- The current-carrying part of a four-pole induction motor's rotor: conductors through a steel core, joined at both ends.
- Core: 69.4 mm diameter, 95 mm long, with 18 closed slots of about 51 mm², skewed by 15 degrees. Datum: its end faces and axis.
- Shaft through the middle: up to 30 mm across beside the core.
- Stator winding around the ends: inside diameter 71.6 mm.
- Free length beyond the core: 12.5 mm at the rear, 24.5 mm at the front.
- The motor is closed, so the air around the winding ends has to be stirred. The finished rotor needs places where its balance can be corrected.
- Rated 750 W at the shaft with 5 N·m, which takes 1,432 rpm or 4.5 % slip. Up to 1,500 rpm. The product's other light castings are A380, and a second alloy would add cost.
- 5,000 a year.

Closed, skewed slots cannot take straight, ready-made bars, so the cage is die cast with the core standing in the die. A380 would keep the product to one casting alloy, but it conducts only about 13 MS/m, and 99.7 % pure aluminium 35.

In A380 the cage would miss the motor's rating. With a peak of 0.75 T in the air gap, a bar at standstill sees 0.275 V, and its resistance with its share of the rings would be 0.166 mΩ cold. The torque would be 18 × 0.275² / (0.000166 × 157) = 52 N·m times the slip, so 5 N·m would take 9.6 % slip instead of 4.5 %. The motor would give 710 W, not 750 W, and the rotor would heat by 75 W instead of 35 W. The cage is therefore cast in 99.7 % aluminium. The slip is then 9.6 × 13 / 35 = 3.6 % cold and just under 5 % hot, where the motor gives 5 × 157 × 0.95 = 746 W. That holds 750 W within 1 %, and is worth the cost of a second alloy.

Each end ring collects current from several bars. With 18 bars and four poles it carries 1 / (2 sin 20°) = 1.46 times the current of one bar. The ring is 7 mm thick between 36 and 68.5 mm diameter, about 109 mm² or twice a bar, so it is not the hot spot. It clears the winding by 1.5 mm.

Six vanes, 4 mm high, stand on each ring to stir the air. Between them are six 4 mm pegs for balancing the rotor. Clipping them would not be enough: a peg has 0.11 g at a radius of 26 mm, so three neighbours correct only 6 g·mm at each end, while the rotor, 2.9 kg with its shaft, may keep 23 g·mm there at balance grade G 2.5. Steel M4 washers are therefore put on the pegs and riveted over, at 8 g·mm each. Two on each of three neighbours correct 32 g·mm. Five degrees of draft let rings, vanes and pegs leave the die.

CAD program (CadQuery, mm):

```python
"""Rotor cage, die cast in 99.7 % aluminium."""

import math
import cadquery as cq

CORE_L = 95
BARS, BAR, SKEW = 18, [(22, -1.3), (33.8, -3.2), (33.8, 3.2), (22, 1.3)], 15
BAR_R, CAGE_DRAFT = 1.3, 5
RING_BORE, RING_OUTER, RING_WIDTH = 36, 68.5, 7
VANES, VANE, VANE_H, VANE_AT, PEG_D = 6, (10, 2.5), 4, 26, 4  # vanes on the rings stir the air, and pegs between them take riveted washers to balance the rotor


def rotor_bars():
    slot = cq.Sketch().polygon([*BAR, BAR[0]]).vertices().fillet(BAR_R)
    return (
        cq.Workplane("XY")
        .polarArray(0, 180 / BARS - SKEW / 2, 360, BARS)
        .placeSketch(slot)
        .twistExtrude(CORE_L, SKEW)
    )


def vane_outline(z, radius):
    length, width = VANE
    return cq.Workplane("XY", origin=(0, 0, z)).rect(length - 2, width - 2).offset2D(radius).val()


def end_ring():
    lean = RING_WIDTH * math.tan(math.radians(CAGE_DRAFT))
    ring = (
        cq.Workplane("XZ")
        .polyline([
            (RING_BORE / 2, 0),
            (RING_OUTER / 2, 0),
            (RING_OUTER / 2 - lean, RING_WIDTH),
            (RING_BORE / 2 + lean, RING_WIDTH),
        ])
        .close()
        .revolve(360, (0, 0, 0), (0, 1, 0))
        .faces(">Z").edges().fillet(1)
    )

    top = cq.Workplane("XY", origin=(0, 0, RING_WIDTH))
    vane_lean = VANE_H * math.tan(math.radians(CAGE_DRAFT))
    vane = cq.Solid.makeLoft([vane_outline(0, 1), vane_outline(VANE_H, 1 - vane_lean)], True)
    vanes = top.polarArray(VANE_AT, 0, 360, VANES).eachpoint(lambda loc: vane.moved(loc), True)
    pegs = (
        top.polarArray(VANE_AT, 180 / VANES, 360, VANES)
        .circle(PEG_D / 2)
        .extrude(VANE_H, taper=CAGE_DRAFT)
    )

    # the feet of the vanes and pegs, not the ring's own circles about Z
    return (
        ring.union(vanes).union(pegs)
        .edges()
        .filter(lambda e: abs(e.Center().z - RING_WIDTH) < 1e-4 and math.hypot(e.Center().x, e.Center().y) > 1)
        .fillet(1)
    )


ring = end_ring()
result = (
    rotor_bars()
    .union(ring.rotate((0, 0, 0), (1, 0, 0), 180))
    .union(ring.translate((0, 0, CORE_L)))
)
```
